Above each drive wheel of a low robot there is space for a small electronic box. This part carries the box and the cables that pass it. Positions are from the robot's centreline and the wheel's axle.

- Support: two posts with M6 threads, 17 mm across flats, tops 208 mm above the floor, 220 and 254 mm out, both 125 mm behind the axle. Nothing can stand ahead of the wheel.
- The tyre, 225 to 275 mm out, rises to 206 mm above the floor.
- Box: two M4 screws from above, 246 mm out, 56 mm ahead of and behind the axle. Its body starts 214 mm out.
- Cables up to 14 mm thick run fore and aft between 170 and 212 mm out, and need tying at two places.
- A hand leaning with 50 N over the axle must not press it onto the tyre.
- One part for both sides of the robot; 6,000 a year.

With posts only behind the wheel, this is a cantilever 125 mm long over a gap of 2 mm. Stiffness decides the thickness. In 4.76 mm steel the 56 mm wide neck has 503 mm⁴, and 50 N bends it by 50 × 125³/(3 × 210,000 × 503) = 0.3 mm. A 2 mm sheet would bend about 4 mm and rub.

So it is one flat S235 plate, laser cut. A platform of 104 by 136 mm lies over the wheel, and the neck runs back to the two 6.6 mm post holes. The thickness also takes the M4 threads directly, without nuts over the tyre.

Six slots of 5 by 12 mm, in three lanes at two places, hold the cable ties. Tumbling breaks their edges before zinc plating. As the plate is flat and threaded right through, it serves the other side turned over.

CAD program (CadQuery, mm):

```python
"""Wheel shelf. x runs out from the robot's centreline, y back from the axle, and z up from the plate's underside, 208 mm above the floor."""

import cadquery as cq

CROSS_Y = 125
SHELF_T = 4.76
SHELF_W = 104
SHELF_L = 136
SHELF_X = 226
BOX_X = 246
BOX_EAR = 56
SHELF_POST_XS = (220, 254)
SIGNS = (1, -1)
SHELF_SCREWS, BOX_SCREWS = [(x, CROSS_Y) for x in SHELF_POST_XS], [(BOX_X, s * BOX_EAR) for s in SIGNS]
SHELF_TIES_Y = (-54, 54)


def shelf_blank():
    tongue = (
        cq.Workplane("XY")
        .center(sum(SHELF_POST_XS) / 2, CROSS_Y / 2)
        .rect(SHELF_POST_XS[1] - SHELF_POST_XS[0] + 22, CROSS_Y + 22)
        .extrude(SHELF_T)
    )
    ties = (
        cq.Workplane("XY")
        .pushPoints([(SHELF_X - SHELF_W / 2 + x, y) for x in (6.5, 19.5, 31) for y in SHELF_TIES_Y])
        .rect(5, 12)
        .extrude(SHELF_T)
        .edges("|Z")
        .fillet(2)
    )
    return (
        cq.Workplane("XY")
        .center(SHELF_X, 0)
        .rect(SHELF_W, SHELF_L)
        .extrude(SHELF_T)
        .union(tongue)
        .edges("|Z")
        .fillet(6)
        .cut(ties)
        .faces(">Z")
        .workplane(origin=(0, 0, 0))
        .pushPoints(SHELF_SCREWS)
        .hole(6.6)
    )


result = (
    shelf_blank()
    .faces(">Z")
    .workplane(origin=(0, 0, 0))
    .pushPoints(BOX_SCREWS)
    .hole(4)
)
```
